The frame of a snow blade has, in each wing, an inner and an outer upright whose facing sides are 344.5 mm apart. Four bars a year are needed to join them, two to a wing, and to back the blade's thin front sheet. The uprights are 25 mm deep from front to back, and the bars must lie flush with them at the front. As a worst case, a third of the robot's 750 N push, 250 N, bears backward on a bar's outer end. On the lower bar of each wing stands an ear for a swing cylinder, 89.5 mm out from the inner upright; it brings up to 393 N, level and 24° off the bar's line (outward and forward, or inward and back), acting 91 mm behind the bar's centre line and 30 mm above it. Snow, salt and knocks are normal.

The snow bends the bar backward, and the ear bends it both in the level plane and in the upright one. A square tube of the uprights' own depth lies flush in front and gives the ear a flat top to be welded to. I take S235 tube, 25 × 25 × 2 mm, with a section modulus of 1,228 mm³, its rounded corners counted.

If the bar had to carry 250 N as a cantilever from the inner upright, the moment would be 250 × 0.3445 = 86 N·m, or 70 MPa. The ear adds at most 393 × (0.091 × cos 24° + 0.0895 × sin 24°) = 47 N·m level and 393 × 0.030 = 12 N·m upright, or 38 and 10 MPa. Together they come to 118 MPa, about half of yield.

All four bars are alike: sawn square to 344.5 mm and welded at both ends. With no holes, they close into sealed tubes once welded, and no water gets in.

CAD program (build123d, mm):

```python
"""Blade wing bar."""

from build123d import *

TUBE, WALL, BIG_TUBE, BIG_WALL, TUBE_R = 25, 2, 40, 2.5, 3
BLADE_L = 1010
STILE_X = (BLADE_L - TUBE) / 2
RIB_X = 123


def tube_wall(size):
    return BIG_WALL if size == BIG_TUBE else WALL


def tube_section(plane, size):
    wall = tube_wall(size)
    with BuildSketch(plane) as section:
        RectangleRounded(size, size, TUBE_R)
        RectangleRounded(size - 2 * wall, size - 2 * wall, TUBE_R - wall, mode=Mode.SUBTRACT)
    return section.sketch


length = STILE_X - RIB_X - TUBE

with BuildPart() as tube:
    extrude(tube_section(Plane.YZ, TUBE), amount=length / 2, both=True)

result = tube.part
```
